This gear passes a gearmotor's torque to the track of a rescue robot. Distances are from the gearhead's face, along its shaft.

- Shaft: 12 mm, 29.5 mm long, with a 4 mm key from 8.5 to 28.5 mm; the key's top is 7.5 mm from the axis.
- Mating gear: 60 teeth, module 1.5, 20° pressure angle, steel, from 19 to 29 mm, with its axis 63 mm away.
- A bracket covers the face up to 8 mm. Four screw heads, 8.5 mm across on a 20 mm radius, reach 13 mm.
- Torque: 4 N m rated, 8 N m peak, both ways, at about 350 rpm.
- It must not creep along the shaft.
- Inside a closed hull. 40 a year.

Centres of 63 mm and a 60-tooth gear leave 24 teeth. Peak tooth force is 8 / 0.018 = 444 N. Over the mating 10 mm face, bending is 444 / (10 × 1.5 × 0.34) = 87 MPa, which plain C45 carries without hardening.

The teeth are 12 mm wide, so they cover the mating gear with 1 mm to spare on each side. They are cut 0.1 mm thin for backlash.

The screw heads leave a free radius of 15.75 mm, so the first 8 mm is a hub only 26 mm across. The teeth begin beyond the heads. The hub is also smaller than the tooth roots, so the hob runs out freely.

An M3 set screw in the hub presses on the key and stops creep. At peak the key bears about 50 MPa. The blank is turned and reamed, then hobbed and broached.

CAD program (FreeCAD, mm):

```python
"""Track pinion. z = 0 is the hub's end, 10 mm from the gearhead's face; z points away from the gearhead."""

import math
import FreeCAD as App
import Part
from FreeCAD import Vector

LEAD_IN = 0.5
MODULE = 1.5
PINION_TEETH = 24
BACKLASH = 0.1
PINION_W, PINION_HUB_D, PINION_HUB_L = 12, 26, 8
MOTOR_SHAFT = 12
MOTOR_KEY = 4
MOTOR_KEYWAY = 7.8


def polar(radius, angle):
    return Vector(radius * math.cos(math.radians(angle)), radius * math.sin(math.radians(angle)), 0)


def arc(start, middle, end):
    return Part.Arc(start, middle, end).toShape()


def tangent_arc(start, tangent, end):
    """An arc that leaves start along the unit vector tangent."""
    chord = end - start
    along = chord / chord.Length
    middle = start + (tangent + along) * (chord.Length / (2 * (1 + tangent.dot(along))))
    return arc(start, middle, end)


def rims(piece, *sizes):
    """The round edges about z with these (diameter, z)."""
    found = [e for e in piece.Edges if isinstance(e.Curve, Part.Circle) and math.hypot(e.Curve.Center.x, e.Curve.Center.y) < 1e-4]
    return [e for e in found if any(abs(2 * e.Curve.Radius - d) < 1e-3 and abs(e.Curve.Center.z - z) < 1e-3 for d, z in sizes)]


def keyway(width, reach):
    """Through a bore along z, toward +x."""
    return Part.makeBox(reach, width, 200, Vector(0, -width / 2, -100))


def gear_outline(teeth):
    """Involute teeth of 20 degrees, one of them on +x."""
    pitch = MODULE * teeth / 2
    base, root, tip = pitch * math.cos(math.radians(20)), pitch - 1.25 * MODULE, pitch + MODULE
    involute = lambda r: math.sqrt((r / base) ** 2 - 1) - math.acos(base / r)
    half = lambda r: math.degrees((math.pi * MODULE / 2 - BACKLASH) / (2 * pitch) + involute(pitch) - involute(max(r, base)))
    blend = 0.45 * MODULE
    radii = [root + blend + (tip - root - blend) * k / 4 for k in range(5)]
    foot = half(root + blend / 2) + math.degrees(blend / root)
    edges = []
    for middle in (360 * k / teeth for k in range(teeth)):
        for side in (-1, 1):
            flank = [polar(r, middle + side * half(r)) for r in radii]
            edges += [arc(*flank[:3]), arc(*flank[2:])]
            edges.append(tangent_arc(polar(root, middle + side * foot), polar(1, middle - side * (90 - foot)), flank[0]))
        edges.append(arc(*(polar(tip, middle + k * half(tip)) for k in (-1, 0, 1))))
        edges.append(arc(*(polar(root, middle + a) for a in (foot, 180 / teeth, 360 / teeth - foot))))
    return Part.Face(Part.Wire(Part.sortEdges(edges)[0]))


outline = gear_outline(PINION_TEETH)
width = PINION_W
hub_d = PINION_HUB_D
hub_l = PINION_HUB_L

wheel = outline.translated(Vector(0, 0, hub_l)).extrude(Vector(0, 0, width))
wheel = wheel.fuse(Part.makeCylinder(hub_d / 2, hub_l)).removeSplitter()
wheel = wheel.cut(Part.makeCylinder(MOTOR_SHAFT / 2, hub_l + width + 2, Vector(0, 0, -1)))
wheel = wheel.makeChamfer(LEAD_IN, rims(wheel, (MOTOR_SHAFT, 0), (hub_d, 0)))
wheel = wheel.cut(keyway(MOTOR_KEY, MOTOR_KEYWAY))
wheel = wheel.cut(Part.makeCylinder(1.5, hub_d, Vector(0, 0, hub_l / 2), Vector(1, 0, 0)))

result = wheel
Part.show(result)
```
